A hand-worked printing press stands on a bench and would be dragged about by the squeegee. Two of these parts tie its stand down.

- The stand's cross member is a 40 x 40 mm steel tube lying flat on the bench. The part joins its rear face, with its underside level with the tube's.
- Each part takes one 6 mm wood screw, driven straight down. The two screws are 300 mm apart along the tube.
- The stand's feet end 42 mm behind the tube's rear face; stay inside that.
- Load on each: 25 N horizontally and 26 N upwards at the screw.
- Dry indoor workshop, occasional ink and damp cloths.
- 16,000 a year.

The loads are small, so ease of making and room for a screwdriver settle the shape. It is a 36 mm square of 4 mm S235 with a 6.6 mm hole in the middle, pierced and blanked in one stroke of a compound die. One edge is welded to the tube.

The screw then stands 18 mm behind the tube, which leaves room for its head, the driver and the weld, and the part ends 6 mm short of the feet. The upward 26 N bends the welded edge with 26 x 18 = 468 N mm. The rounded corners leave 30 mm of that edge straight. Over 30 x 4 mm that is 6 MPa in the plate. The underside lies on the bench, so the weld runs along the top only; over a throat of 2 mm it carries 468 / (30 x 2 x 2 / 6) = 23 MPa. Both are small for S235.

Because the square is symmetrical, the welder can lay it in the jig any way round. The corners are rounded to 3 mm. Powder coat protects it together with the stand.

CAD program (CadQuery, mm):

```python
"""Bench lug."""

import cadquery as cq

PLATE = 4
BENCH_LUG = 36
BENCH_HOLE = 6.6

thickness = PLATE
d = BENCH_HOLE

result = (
    cq.Workplane("XY")
    .box(BENCH_LUG, BENCH_LUG, thickness, centered=(True, True, False))
    .edges("|Z")
    .fillet(3)
    .faces(">Z")
    .workplane()
    .hole(d)
)
```
